- Closes the gap round an upward-looking camera in the middle of a robot's turning deck, and is removed to reach the fuses below.
- Datum: the deck's turning axis and the top of the lift plate it stands on.
- Lift plate: 254 mm opening, crossed from each side by a tongue 16 wide that ends 36 from the axis. Each tongue has an M4 thread 43 from the axis.
- Deck: turns round it, with a 270 mm window; its top is at height 50. The part must lift out through that window.
- Camera: 46 mm ring light on the axis, 52 below the datum with the lift down and 112 with it up, looking at a code above the deck.
- Load: a hand's pressure, dropped small goods, dust. Indoors.
- 1,500 a year.

It must pass a 270 mm window and never touch the deck that turns round it, so I make it 266 mm across, 2 mm clear all round. At 44 mm high it stays 6 mm below the deck's top, where no table can press on it.

The shape is a shallow drum with a funnel in the middle, 3 mm thick but for the top's outer rim, which is stepped down to 2.2 mm, and suits one injection moulding in ABS. The outer wall leans in by 0.8 mm for draft.

The funnel is 130 mm square at the top and narrows to 101 mm at its floor, which keeps the view open and hides the drum's inside. In its floor a 72 mm square opening clears the 46 mm ring light. The floor left beside it takes the two screws, 43 mm from the axis, right over the tongues. Both can be reached from above, so two screws bare the fuses and the deck stays on.

The part in CadQuery (millimetres):

```python
"""Window surround. Stands on the lift plate inside the slewing ring; the upward camera looks through its funnel. It lifts out through the deck's window, and bares the fuses."""

import math
import cadquery as cq

WALL = 3
DRAFT = 1
DECK_WINDOW = 270
FUNNEL, FUNNEL_LIP, FUNNEL_FOOT, APERTURE, SURROUND_TOP, SURROUND_STEP = 130, 8, 98, 72, 241, (236, 0.8)
SURROUND_SCREW_X = 43
PLATE_Z = 182
PLATE_T = 15
PLATE_TOP = PLATE_Z + PLATE_T
SLOPE = math.tan(math.radians(DRAFT))
FAR = 700


def solid_of(profile):
    """A profile of (radius, z), closed to the axis and revolved about z."""
    points = [(0, profile[0][1]), *profile, (0, profile[-1][1])]
    return cq.Workplane("XZ").polyline(points).close().revolve(360, (0, 0, 0), (0, 1, 0))


def lofted(squares, radius):
    """Straight walls through rounded squares of (side, z)."""
    sketches = [
        cq.Sketch().rect(side, side).vertices().fillet(radius).moved(cq.Location(cq.Vector(0, 0, z)))
        for side, z in squares
    ]
    return cq.Workplane("XY").placeSketch(*sketches).loft(ruled=True)


CLEARANCE = {3: 3.4, 4: 4.5, 5: 5.5, 6: 6.6, 8: 9, 10: 11}  # ISO 273


def funnel(depth):
    """An upright lip, then the slope down to the camera."""
    height, neck = SURROUND_TOP - PLATE_TOP, FUNNEL - 2 * SLOPE * FUNNEL_LIP
    slope = (neck - FUNNEL_FOOT) / 2 / (height - FUNNEL_LIP)
    return lofted(
        [
            (FUNNEL + 2 * depth, height),
            (neck + 2 * depth, height - FUNNEL_LIP - depth / 3),
            (FUNNEL_FOOT + 2 * depth * math.hypot(1, slope), 0),
        ],
        6 + depth,
    )


SURROUND_R = DECK_WINDOW / 2 - 2

height, middle, step = SURROUND_TOP - PLATE_TOP, SURROUND_STEP[0] / 2, SURROUND_STEP[1]

body = solid_of([(SURROUND_R, 0), (SURROUND_R, WALL), (SURROUND_R - 0.8, height - step), (middle + step, height - step), (middle, height)])
cavity = solid_of([(SURROUND_R - WALL, 0), (SURROUND_R - 0.8 - WALL, height - WALL)]).cut(funnel(WALL))
above_floor = cq.Workplane("XY", origin=(0, 0, WALL)).box(2 * FAR, 2 * FAR, FAR, centered=(True, True, False))
aperture = lofted([(APERTURE, 0), (APERTURE + 2 * SLOPE * WALL, WALL)], 6)
screws = (
    cq.Workplane("XY")
    .pushPoints([(SURROUND_SCREW_X, 0), (-SURROUND_SCREW_X, 0)])
    .circle(CLEARANCE[4] / 2)
    .extrude(height)
)

result = (
    body
    .cut(cavity)
    .cut(funnel(0).intersect(above_floor))
    .cut(aperture)
    .cut(screws)
)
```
